Each of an aircraft's two motor nacelles needs a support for its speed controller: 3,000 a year. Datum: nacelle centre line, y forward, underside at z = 0.

The wing has a seat for it, 48.4 wide and 3 high, running from y = -64 to the firewall at y = 22. It has foam at its sides only ahead of y = -15; behind that the wing is hollow. The firewall is 4 thick, with two slots 6.4 × 3.4 at x = ±20. Its middle has an opening 26 wide at this level for screw heads, motor leads and cooling air; keep the space behind it free.

The controller, 25 × 50 × 11, is centred at y = -27. It comes in from below on a metal plate that covers z = -1.5 to 0 and is held by two M3 screws at y = 3.5 and -57.5. They need threads that survive repeated removal. Controller and plate weigh about 50 g and see 10 g in a hard landing.

The load is only 0.05 × 9.81 × 10 = 5 N, so fit and service decide the piece. I laser-cut it from 3 mm birch plywood, which fills the seat's height and glues to the firewall and, along its front 37 mm, to the foam.

It is 48 mm wide and 85 mm long. Two 6 mm tabs reach 4 mm forward through the firewall and line the two up while the glue sets.

The controller rises through a window of 27 × 52 mm, 1 mm clear all round. That leaves side rails of 10.5 mm. They overhang the foam: half the load, 2.5 N at the rear screw, acts 42.5 mm behind it. That is 106 N·mm on 2 × 10.5 × 3² / 6 = 31.5 mm³, or 3.4 MPa, which birch plywood bears easily. Plywood won't hold an M3 thread for long, so 4.2 mm holes at both ends of the window take knurled press-in nuts, fitted from above so that the screws pull them tight.

At the front a notch 30 mm wide and 10 mm deep keeps the firewall's opening free for leads, screw heads and air.

CAD program (OpenSCAD, mm):

```openscad
// Nacelle tray.

$fn = 96;

eps = 0.01;
PLY = 3;
FIREWALL_Y = 22;
FIREWALL_T = 4;
NACELLE_ROOM_Y = -64;
ESC_TRAY_W = 48;
ESC_TAB = [17, 23];
ESC_SIZE = [25, 50, 11];
ESC_Y = -27;
CARRIER_HOLES = [[0, 30.5], [0, -30.5]];
NUT_D = 4.2;

module rounded_rectangle(w, h, r) {
    offset(r = r)
        square([w - 2 * r, h - 2 * r], center = true);
}

module tab() {
    translate([ESC_TAB[0], FIREWALL_Y - eps])
        square([ESC_TAB[1] - ESC_TAB[0], FIREWALL_T + eps]);
}

module tray() {
    linear_extrude(height = PLY)
        difference() {
            union() {
                translate([-ESC_TRAY_W / 2, NACELLE_ROOM_Y + 1])
                    square([ESC_TRAY_W, FIREWALL_Y - NACELLE_ROOM_Y - 1]);
                // right, left
                tab();
                mirror([1, 0]) tab();
            }
            translate([0, FIREWALL_Y])
                rounded_rectangle(2 * ESC_TAB[0] - 4, 20, 4);
            translate([0, ESC_Y]) {
                rounded_rectangle(ESC_SIZE[0] + 2, ESC_SIZE[1] + 2, 3);
                for (p = CARRIER_HOLES)
                    translate(p) circle(d = NUT_D);
            }
        }
}

tray();
```
